This is the housing that swings in a robot's fork by ±123° and carries the tool's reducer. Datum: the crossing of tilt and tool axes, x toward the tool, y toward the tilt reducer.

- Tilt reducer: face y = 95, pilot 172 mm, twelve M8 on 200 mm.
- Bearing journal: face y = −62, spigot 56 mm, six M5 on 68 mm.
- Tool reducer: face x = 112, pilot 136 mm, ten M6 on 157 mm.
- Shaft sleeve: face x = 84, spigot 56 mm, flange 76 mm, four M4 on 66 mm.
- Calibration cap: one M6, 9 mm deep, at x = 106, y = −88, z = 0, along y.

A mitre gear pair runs inside, in grease shared with both reducers. A 4 mm cable crosses from the journal face, radius 34, to the front face, radius 78.5. Stay within 147 mm of the tilt axis. The fork's near cheek stands beyond y = −68, its nose rounded to 93 mm radius about that axis.

Load: 1,470 N, 430 mm from the datum; 2,250 N·m peak about the tilt axis. Coolant outside. Light weight counts. 40 a year.

Two crossing cylinders follow from the interfaces: a drum about the tilt axis and a 176 mm barrel toward the tool. The barrel's front corner is √(112² + 88²) = 142 mm from the tilt axis, inside the limit. Beside the near cheek the barrel is cut back to 95 mm from that axis, 2 mm clear of the cheek's nose.

Low weight calls for aluminium. A cored sand casting in A356-T6 forms the 160 mm gear chamber with the sleeve's boss standing in it, which would take long to mill from solid. Only seats and faces are machined.

The tilt reducer's rim is 24 mm thick round its M8 threads, the front rim 20 mm round its M6 threads. Twelve M8 screws at about 17 kN, with friction 0.15 at 100 mm radius, hold 3,060 N·m against 2,250. They engage 17 mm, about two diameters, because the metal is soft.

Two 12 mm passages join the tool reducer to the chamber, and three M20 plug holes serve for filling and draining. The cable has 8 mm bores placed between the screws.

The model, in CadQuery:

```python
"""Wrist body."""

import math
import cadquery as cq

STOCK = 3  # on the machined faces of castings
PRINT = 50  # how far a core stands out of its casting
LEAD = 0.5
LEAD_SLOPE = math.tan(math.radians(30))
PITCH = {4: 0.7, 5: 0.8, 6: 1, 8: 1.25, 10: 1.5, 12: 1.75, 16: 2, 20: 2.5}
PLUG = 20  # thread of the grease plugs
PASSAGE = 12
AHEAD = (1, 0, 0)
FAR = (0, 1, 0)
NEAR = (0, -1, 0)
DOWN = (0, 0, -1)


def polar(r, angle):
    return r * math.cos(math.radians(angle)), r * math.sin(math.radians(angle))


def ring(r, count, start=0):
    return tuple(polar(r, start + 360 * k / count) for k in range(count))


def facing(way, at=(0, 0, 0)):
    """A face through a point, with its normal."""
    return cq.Plane(at, FAR if way == AHEAD else AHEAD, way)


def disc(face, r, height):
    return cq.Workplane(face).circle(r).extrude(height)


def bore(mouth, r, depth):
    """A round seat with a lead-in, down from its mouth."""
    profile = [(0, -depth), (r, -depth), (r, -LEAD / LEAD_SLOPE), (r + LEAD, 0), (0, 0)]
    tool = cq.Workplane("XZ").polyline(profile).close().revolve(360, (0, 0), (0, 1))
    return cq.Workplane(obj=tool.val().moved(cq.Location(mouth)))


def holes(face, points, d, depth):
    return cq.Workplane(face).pushPoints(points).circle(d / 2).extrude(-depth)


def tapped(face, bolts):
    d, length, grip, points = bolts
    return holes(face, points, d, math.ceil(length - grip + 2 * PITCH[d]))


WAY = 8  # for the cable of encoder 6
WRIST_NEAR, WRIST_FAR, WRIST_FRONT = 62, 95, 112
WRIST_DRUM = ((88, -WRIST_NEAR - STOCK), (98, 20), (110, 66), (110, WRIST_FAR + STOCK))  # radius, y
WRIST_BARREL, WRIST_ROOM = 88, 80
QUILL_R = 28
QUILL_FLANGE = 38
QUILL_SEAT = 84
# Screwed joints: thread, screw length, thickness under the heads, places on the joint face
QUILL_BOLTS = (4, 12, 5, ring(33, 4, 45))
JOURNAL_5_BOLTS = (5, 55, 44, ring(34, 6))
CASE_5_BOLTS = (8, 35, 18, ring(100, 12))
CASE_6_BOLTS = (6, 60, 46, ring(78.5, 10, 18))
CASE_5_PILOT, CASE_6_PILOT = 86, 68
JOURNAL_5_WAY, CASE_6_WAY = polar(34, 90), polar(78.5, 108)  # for the cable of encoder 6
CASE_6_DEPTH = 12
CASE_6_FLOOR = WRIST_FRONT - CASE_6_DEPTH
JOURNAL_5_SEAT, CASE_5_SEAT = facing(NEAR, (0, -WRIST_NEAR, 0)), facing(FAR, (0, WRIST_FAR, 0))
CASE_6_SEAT = facing(AHEAD, (WRIST_FRONT, 0, 0))
QUILL_FACE = facing(AHEAD, (QUILL_SEAT, 0, 0))
CAP_6_SEAT = facing(NEAR, (106, -WRIST_BARREL, 0))
WRIST_PLUGS = (facing(DOWN, (58, 12, -89)), *(facing((0, -0.25, side * 0.97), (0, 35, side * 102.5)) for side in (-1, 1)))
WRIST_RIB_TOP = 100


def wrist_skin():
    drum = (
        cq.Workplane("XY")
        .polyline([(0, WRIST_DRUM[0][1]), *WRIST_DRUM, (0, WRIST_DRUM[-1][1])])
        .close()
        .revolve(360, (0, 0), (0, 1))
    )
    barrel = disc(facing(AHEAD, (20, 0, 0)), WRIST_BARREL, WRIST_FRONT + STOCK - 20)
    height = WRIST_RIB_TOP - 70
    spread = 2 * 0.15 * height
    rib = (
        cq.Workplane("XY", origin=(42, 0, 70))
        .slot2D(52 + spread, 16 + spread)
        .workplane(offset=height)
        .slot2D(52, 16)
        .loft(ruled=True)
    )
    cheek = disc(facing(NEAR, (0, -WRIST_NEAR - STOCK, 0)), 95, 40 - STOCK)  # room for the near cheek
    return drum.union(barrel).union(rib).cut(cheek)


def wrist_core():
    quill, pilot_5, pilot_6, floor = QUILL_R - STOCK, CASE_5_PILOT - STOCK, CASE_6_PILOT - STOCK, CASE_6_FLOOR + STOCK
    room = (
        cq.Workplane("XY")
        .polyline([
            (0, -WRIST_NEAR - PRINT), (quill, -WRIST_NEAR - PRINT), (quill, -44),
            (WRIST_ROOM - 5, -44), (WRIST_ROOM, -44 + 5), (WRIST_ROOM, 52),
            (pilot_5, 58), (pilot_5, WRIST_FAR + PRINT), (0, WRIST_FAR + PRINT),
        ])
        .close()
        .revolve(360, (0, 0), (0, 1))
    )
    boss = disc(facing(AHEAD, (46, 0, 0)), 42, 100 - 46)  # boss of the quill
    front = (
        cq.Workplane("XY")
        .polyline([
            (40, 0), (40, quill), (QUILL_SEAT + STOCK, quill), (QUILL_SEAT + STOCK, QUILL_FLANGE - 2),
            (floor, QUILL_FLANGE - 2), (floor, pilot_6), (WRIST_FRONT + PRINT, pilot_6), (WRIST_FRONT + PRINT, 0),
        ])
        .close()
        .revolve(360, (0, 0), (1, 0))
    )
    return room.cut(boss).union(front)


wrist = (
    wrist_skin()
    .cut(wrist_core())
    # far
    .cut(disc(CASE_5_SEAT, 113, STOCK + 1))
    .cut(bore(CASE_5_SEAT, CASE_5_PILOT, 40))
    # near
    .cut(disc(JOURNAL_5_SEAT, 92, STOCK + 1))
    .cut(bore(JOURNAL_5_SEAT, QUILL_R, 20))
    # front
    .cut(disc(CASE_6_SEAT, 92, STOCK + 1))
    .cut(bore(CASE_6_SEAT, CASE_6_PILOT, CASE_6_DEPTH))
    .cut(disc(QUILL_FACE, QUILL_FLANGE + 1, CASE_6_FLOOR - QUILL_SEAT + 1))
    .cut(bore(QUILL_FACE, QUILL_R, QUILL_SEAT - 44))
    # holes
    .cut(tapped(CASE_5_SEAT, CASE_5_BOLTS))
    .cut(tapped(JOURNAL_5_SEAT, JOURNAL_5_BOLTS))
    .cut(tapped(CASE_6_SEAT, CASE_6_BOLTS))
    .cut(tapped(QUILL_FACE, QUILL_BOLTS))
    .cut(holes(JOURNAL_5_SEAT, [JOURNAL_5_WAY], WAY, 20))
    .cut(holes(CASE_6_SEAT, [CASE_6_WAY], WAY, 90))
    .cut(holes(CAP_6_SEAT, [(0, 0)], 6, 9))
)

# grease passages, tapped for their plugs
for face in WRIST_PLUGS:
    wrist = wrist.cut(holes(face, [(0, 0)], PASSAGE, 40)).cut(holes(face, [(0, 0)], PLUG, 14))

# reducers 5 and 6 share the grease of the bevel gears
wrist = wrist.cut(holes(facing(AHEAD, (CASE_6_FLOOR, 0, 0)), [(-14, 54), (-14, -54)], PASSAGE, 50))

result = wrist
```
